- Needed: 100,000 a year of one half of a silver bladed wheel, which replaces a toy robot's right hand. A child spins it with a finger.
- Datum: the wheel's axis in the joint plane between its two halves.
- It turns on a fixed plastic post between two faces, each 6.5 mm from the joint plane. The post thickens from 5.4 mm at the other half's face to 5.7 mm at this half's. The slot around it has a radius of 30 mm.
- The other half has a flat joint face with two holes, 3.1 mm across and 2.9 deep, 10 mm to each side of the axis.
- Free endless rotation, no drive, no lubricant.
- It should look dangerous, yet have no sharp edge or point. Fingers will be in it while it turns.
- A 70 N pull on one blade must not break it off.

Six hooked blades give the menace; thickness keeps them harmless. Each blade edge keeps nearly its full outline for 3.8 mm from the joint, and only then slopes in to the face at 6.2 mm. With its twin the wheel has a blunt edge 7.6 mm wide. The outlines are smooth curves, so even the hook tips are round. Their radius of 29 mm leaves 1 mm in the slot.

The half is an ABS shell, injection moulded and sprayed silver, with a face about 2 mm thick. A 9 mm hub surrounds a bore of about 6 mm, loose enough to spin dry on the post. The half is 0.3 mm clear of its side face.

Two pegs, close to 3 mm thick, stand 2.5 mm past the joint and enter the other half's holes. They line up the blades and carry shear while cement joins the halves. A shallow 0.6 mm groove follows each blade. The 70 N pull on one blade is still to be tested.

CAD program (FreeCAD, mm):

```python
"""Blade wheel A."""

import math
import FreeCAD as App
import Part
from FreeCAD import Vector

WALL = 2
PIN_DRAFT = math.tan(math.radians(0.6))  # hub, bore and pegs
BOSS_D = 5.4
PEG_D = 3
X = Vector(1, 0, 0)
BLADES, BLADE_R, BLADE_HALF = 6, 29, 6.2
BLADE_HOOK = [(17, 1), (21, 4), (24.5, -1), (27, -7), (BLADE_R, -3), (28.6, 12), (26, 28), (22, 42), (18, 53)]  # radius and angle along one hook
BLADE_CROWN = [(15, 4), (19, 10), (22.5, 9), (25.3, 4), (26.8, 5), (26.3, 14), (24, 26), (20, 39), (16, 51)]
BLADE_GROOVE = [(13, 24), (18, 21), (22, 16), (24.5, 10.5), (23, 18.5), (19, 27), (13, 34)]
BLADE_PEGS = [(10, 0), (-10, 0)]


def prism(outline, a, b):
    points = [Vector(a, *p) for p in outline]
    return Part.Face(Part.makePolygon(points + points[:1])).extrude(X * (b - a))


def post(at, tip, root, d, draft=PIN_DRAFT):
    """A drafted boss, or core pin, that has diameter d at its tip."""
    length = abs(root - tip)
    return Part.makeCone(d / 2, d / 2 + draft * length, length, Vector(tip, *at), X * (root - tip))


def inward(outline):
    """For each corner, the move that draws its two sides in by 1."""
    sides = list(zip(outline, outline[1:] + outline[:1]))
    turn = math.copysign(1, sum(p[0] * q[1] - p[1] * q[0] for p, q in sides))
    normals = [(turn * (p[1] - q[1]) / math.dist(p, q), turn * (q[0] - p[0]) / math.dist(p, q)) for p, q in sides]
    moves = []
    for (a, b), (c, d) in zip(normals[-1:] + normals, normals):
        det = a * d - b * c
        u, v = ((d - b) / det, (a - c) / det) if abs(det) > 1e-6 else (a, b)
        moves.append(tuple(k / max(math.hypot(u, v) / 2, 1) for k in (u, v)))
    return moves


def inset(outline, by):
    return [(u + by * du, v + by * dv) for (u, v), (du, dv) in zip(outline, inward(outline))]


def pegs(places, tip, root):
    """Drafted pegs with a lead-in."""
    r, way = PEG_D / 2 - 0.03, math.copysign(1, root - tip)
    shapes = []
    for at in places:
        lead = Part.makeCone(r - 0.3, r, 0.4, Vector(tip, *at), X * way)
        shank = Part.makeCone(r, r + PIN_DRAFT * abs(root - tip), abs(root - tip) - 0.4, Vector(tip + way * 0.4, *at), X * way)
        shapes.append(lead.fuse(shank))
    return shapes


def polar(r, degrees):
    return (r * math.cos(math.radians(degrees)), r * math.sin(math.radians(degrees)))


def hooks(table, x, by=0):
    points = inset([polar(r, a + k * 360 / BLADES) for k in range(BLADES) for r, a in table], by)
    curve = Part.BSplineCurve()
    curve.interpolate(Points=[Vector(x, *p) for p in points], PeriodicFlag=True, Parameters=[float(i) for i in range(len(points) + 1)])
    return Part.Wire([curve.toShape()])


def blade_room():
    return Part.makeLoft([hooks(BLADE_CROWN, 0.5), hooks(BLADE_CROWN, WALL - BLADE_HALF, 0.2)], True, True)


def blade_bore():
    return post((0, 0), -BLADE_HALF - 0.5, 1, BOSS_D + 0.55)


def make_blade_wheel_inner():
    between = [(r + (s - r) * 0.1, a + (b - a) * 0.1) for (r, a), (s, b) in zip(BLADE_HOOK, BLADE_CROWN)]
    part = Part.makeLoft([hooks(BLADE_HOOK, 0), hooks(between, -3.8), hooks(BLADE_CROWN, -BLADE_HALF)], True, True)
    part = part.cut(blade_room())

    # the boss and pegs end within the wall
    reach = Part.makeBox(10, 40, 40, Vector(-5, -20, -20))
    inside = [post((0, 0), 0, -9, 9)] + pegs(BLADE_PEGS, 2.5, -9)
    part = part.fuse([shape.common(reach) for shape in inside]).removeSplitter()

    grooves = [prism([polar(r, a + k * 360 / BLADES) for r, a in BLADE_GROOVE], 0.6 - BLADE_HALF, -BLADE_HALF - 1) for k in range(BLADES)]
    return part.cut(grooves + [blade_bore()]).removeSplitter()


result = make_blade_wheel_inner()
Part.show(result)
```
